- Passes the swing motor's turn to the hollow input shaft of a robot's main reducer.
- Driven by a hardened pinion: module 2, 30 teeth, 20°, straight teeth, axis 130 away. The pinion must turn 3.33 times for each turn of the gear.
- Datum: the shaft's flange, 120 across, on which the gear lies. The shaft goes on through it with a diameter of 76. The flange has six M8 threads on 98.
- The pinion's teeth reach from 2 below the datum to 22 above. The housing's roof is at 26, and the reducer's turning end face lies 10 below.
- Up to 163 N m, reversing every few seconds, at about 800 rpm, in grease.
- 60 a year.

Ratio and centre distance fix the teeth: 100 of module 2, 204 over the tips. What remains is width, hardness and how the gear sits on the shaft.

At 163 N m the teeth carry 1.63 kN. With a width of 20 the root sees 1,630 / (20 x 2 x 0.45) = 91 MPa, which is little. Pressure on the flanks, about 630 MPa by estimate, is what would wear soft steel, so I use 16MnCr5, hobbed and case-hardened. The pinion overlaps the width by 2 on each side, which allows for stacking errors.

A recess of 160 leaves a web of 12. The six M8 heads stand in it, level with the gear's face, and so stay clear of the roof. The bore is ground to 76.03 after hardening and centres the gear on the shaft. The screws pass the torque by friction.

The model, in CadQuery:

```python
"""Centre gear."""

import math
import cadquery as cq


def polar(r, angle):
    return (r * math.cos(math.radians(angle)), r * math.sin(math.radians(angle)))


LEAD_IN = 0.8
SLIP = 0.03
CLEAR = {3: 3.4, 4: 4.5, 5: 5.5, 6: 6.6, 8: 9, 10: 11, 12: 13.5, 16: 17.5, 20: 22}
GEAR_MODULE = 2
WHEEL_TEETH = 100
BACKLASH = 0.12
WHEEL_WIDTH = 20
WHEEL_WEB = 12
WHEEL_BORE = 76
WHEEL_PCD = 98
WHEEL_RECESS = 160


def hob(body, teeth, width):
    """Cuts involute teeth of 20 degrees, the first on +x, into the body."""
    pitch = GEAR_MODULE * teeth / 2
    base, root, tip = pitch * math.cos(math.radians(20)), pitch - 1.25 * GEAR_MODULE, pitch + GEAR_MODULE + 0.2
    low = max(base, root + 0.4)

    def involute(r):
        a = math.acos(min(base / r, 1))
        return math.degrees(math.tan(a) - a)

    def flank(r, side):
        half = 90 / teeth + math.degrees(BACKLASH / 2 / pitch) - involute(pitch) + involute(r)
        return polar(r, side * half)

    gap = (
        cq.Workplane("XY")
        .moveTo(*flank(root, -1))
        .lineTo(*flank(low, -1))
        .threePointArc(flank(pitch, -1), flank(tip, -1))
        .lineTo(*flank(tip, 1))
        .threePointArc(flank(pitch, 1), flank(low, 1))
        .lineTo(*flank(root, 1))
        .close()
        .extrude(width)
        .val()
    )
    gaps = (
        cq.Workplane("XY")
        .polarArray(0, 180 / teeth, 360, teeth)
        .eachpoint(lambda loc: gap.moved(loc))
    )
    return body.cut(gaps)


outside = GEAR_MODULE * (WHEEL_TEETH + 2) / 2
bore = (WHEEL_BORE + SLIP) / 2
recess = WHEEL_RECESS / 2

# The turned blank, with a lead-in on each edge that stands out
blank = (
    cq.Workplane("XZ")
    .polyline([
        (outside - LEAD_IN, 0),
        (outside, LEAD_IN),
        (outside, WHEEL_WIDTH - LEAD_IN),
        (outside - LEAD_IN, WHEEL_WIDTH),
        (recess + LEAD_IN, WHEEL_WIDTH),
        (recess, WHEEL_WIDTH - LEAD_IN),
        (recess, WHEEL_WEB),
        (bore + LEAD_IN, WHEEL_WEB),
        (bore, WHEEL_WEB - LEAD_IN),
        (bore, LEAD_IN),
        (bore + LEAD_IN, 0),
    ])
    .close()
    .revolve(360, (0, 0, 0), (0, 1, 0))
)

wheel = hob(blank, WHEEL_TEETH, WHEEL_WIDTH)

result = (
    wheel.copyWorkplane(cq.Workplane("XY", origin=(0, 0, WHEEL_WEB)))
    .polarArray(WHEEL_PCD / 2, 0, 360, 6)
    .hole(CLEAR[8])
)
```
